Two parts of a robot vacuum's intake lie side by side on the chassis floor and need holding down with one piece: the rigid suction mouth and the soft sweeping lip behind it.

Datum: robot centre line, y rearward, z up from the chassis floor. The mouth's flange is 1.4 thick, 60 wide and ends at y −17. The lip's flange is 1.65 thick, 64 wide, from y −16.5 to −11.5; it is rubber and must be squeezed a little along its whole length, because crumbs and door sills drag at it; a flat floor it clears by 0.8. Three posts with 1.75 pilots, 5.9 deep, stand at x −28, 0 and 28, y −8, tops at z 5.1.

Stay between the cable hooks at x ±35.7, behind the foam seal at y −19.8, and, screw heads included, under the dust box at z 8.9. Dusty, sometimes damp. We'll need 200,000 a year.

The flanges differ in thickness and stiffness, so a flat plate would press on only one of them. The strip has two ribs instead, one for each flange. Both end 1.4 mm above the floor: the front one just meets the mouth's flange, and the rear one squeezes the lip's 1.65 mm by 0.25 mm.

The ribs are 64 mm long, so the lip is held along its full flange. They also stiffen the 1.4 mm plate between its screws, which all stand in one row behind the flanges.

The plate is 68 mm long and lies on the posts, so the posts set the squeeze and not the screw torque. Three 2.2 x 6.5 screws pass through 2.5 mm holes. Their 1.8 mm heads end at 5.1 + 1.4 + 1.8 = 8.3 mm, 0.6 mm below the dust box.

It is a plain ABS moulding, parted under the plate, without slides.

The part in CadQuery (millimetres):

```python
"""Clamp strip, in its place in the robot. Here z is measured from the ground: the chassis floor, the brief's z 0, is at FLOOR = 11.3."""

import cadquery as cq

DRAFT = 1
WALL, THIN = 1.8, 1.4  # walls of the large and of the small mouldings
BASE = 9.5
FLOOR = BASE + WALL
SMALL_HOLE = 2.5
LIP_L = 68
LIP_Y = -16.5
STRIP_Y, STRIP_Z, STRIP_PITCH = -8, 16.4, 28

STRIP_AT = [(k * STRIP_PITCH, STRIP_Y) for k in (-1, 0, 1)]

y0, y1 = LIP_Y - 2.6, STRIP_Y + 3.5
plan = cq.Sketch().rect(LIP_L, y1 - y0).vertices().fillet(1.5)
strip = (
    cq.Workplane("XY", origin=(0, (y0 + y1) / 2, STRIP_Z))
    .placeSketch(plan)
    .extrude(THIN, taper=DRAFT)
)

# one rib bears on the mouth's flange, one on the lip
ribs = (
    cq.Workplane("YX", origin=(0, 0, STRIP_Z))
    .pushPoints([(LIP_Y - 1.6, 0), (LIP_Y + 3, 0)])
    .rect(1.3, LIP_L - 4)
    .extrude(STRIP_Z - (FLOOR + THIN), taper=DRAFT)
)
strip = strip.union(ribs)

holes = (
    cq.Workplane("XY", origin=(0, 0, STRIP_Z))
    .pushPoints(STRIP_AT)
    .circle(SMALL_HOLE / 2)
    .extrude(THIN)
)
strip = strip.cut(holes)

result = strip
```
